The bowl of a mixer granulator stands on a steel table that rests on two beams 100 mm square, with 830 mm between their facing sides and their tops level; the table also needs support across this gap, in front of the bowl's axis and behind it, centred 430 mm from that axis. The nearest bowl bolt comes up through the table 350 mm from the axis, with a 30 mm washer, and a socket needs the space out to 370 mm. The worse-loaded side takes an estimated 7.5 kN at mid-span with the batch in and the lid's weight behind it, still to be tested; the place is dry, under a hood, and 24 pieces are needed a year.

To support the table, this member has to lie level with the beams it joins. I take 100 x 100 x 6 mm S235 tube, sawn square to 830 mm and painted with the frame.

With 7.5 kN in the middle, the moment is 7.5 x 0.83 / 4 = 1.56 kN m. On the 60 cm³ of section modulus left at the vent hole that is 26 N/mm², and the beam sags about 0.14 mm even if its ends are free to tilt.

Centred 430 mm from the axis, its side lies at 380 mm. That leaves 15 mm beside the washer of the nearest bowl bolt, enough for the socket.

Welding shuts both ends against the beams. A 6 mm hole at mid-length lets the heated air out; it is in the underside, since the table covers the top.

The model, in build123d:

```python
"""Tie beam. It runs along z from the middle of one sawn end; y is up."""

from functools import cache
from math import cos, radians, sin
from build123d import *

TUBE_T = 6
COLUMN = 100
COLUMN_X = (-400, 530)
BREATHER = 6  # vents each closed tube for welding
DOWN = (Align.CENTER, Align.CENTER, Align.MAX)


def on(point, normal, across=None):
    """A place whose z is the normal."""
    return Plane(origin=point, x_dir=across, z_dir=normal).location


def polar(r, angle):
    return r * cos(radians(angle)), r * sin(radians(angle))


def radial(r, angle, z):
    """A place at the distance r from the z axis: its z points outward, its y along the piece."""
    return on((*polar(r, angle), z), (*polar(1, angle), 0), (*polar(1, angle + 90), 0))


def rounded(w, h, r, at=Pos(), wall=0):
    """A rectangle with round corners; with a wall, a hollow section."""
    with BuildSketch(Plane(at)) as sketch:
        RectangleRounded(w, h, r)
        if wall:
            RectangleRounded(w - 2 * wall, h - 2 * wall, r - wall, mode=Mode.SUBTRACT)
    return sketch.sketch


def drill(places, d, depth):
    """Holes that run into the piece against each place's z."""
    with Locations(*places):
        Cylinder(d / 2, depth, align=DOWN, mode=Mode.SUBTRACT)


def hollow_section(w, h, t, length, breather=True):
    with BuildPart() as tube:
        extrude(rounded(w, h, 2 * t, wall=t), length)
        if breather:
            drill([radial(h / 2, -90, length / 2)], BREATHER, t)
    return tube.part


@cache
def make_tie_beam():
    return hollow_section(COLUMN, COLUMN, TUBE_T, COLUMN_X[1] - COLUMN_X[0] - COLUMN)


result = make_tie_beam()
```
